A crank on a kitchen grater needs a grip that turns freely between the fingers.

- It runs on two fixed round seats, 9.7 mm in diameter and 1.5 mm long, one at each end.
- The faces that hold it endways are 33.1 mm apart. The outer one belongs to a cap 11 mm in diameter, and the grip should be flush with it.
- Fingers push sideways with up to 25 N while the crank goes round.
- It gets wet, greasy and salty, is washed in a dishwasher every day and is never oiled. Water must be able to drain.
- Required: 200,000 a year.

Two short seats with a free space between them suit a plain tube, so nothing has to be machined inside. I take 304 stock tube, 11 mm outside with a 0.5 mm wall, saw it to 32.5 mm, then tumble, polish and passivate it.

The 10 mm bore has 0.3 mm of play on the seats, and the length leaves 0.6 mm between the end faces. That lets it spin without oil and lets water out at both ends. The outside is flush with the cap.

It runs stainless on stainless, which can gall. The speed is that of a hand crank and the load is 25 N at most, so I leave out a bush, but wear has to be tested.

The model, in CadQuery:

```python
"""Knob."""

import cadquery as cq

KNOB_D = 11
KNOB_L = 32.5
KNOB_T = 0.5

result = (
    cq.Workplane("XY")
    .circle(KNOB_D / 2)
    .circle(KNOB_D / 2 - KNOB_T)
    .extrude(KNOB_L)
)
```
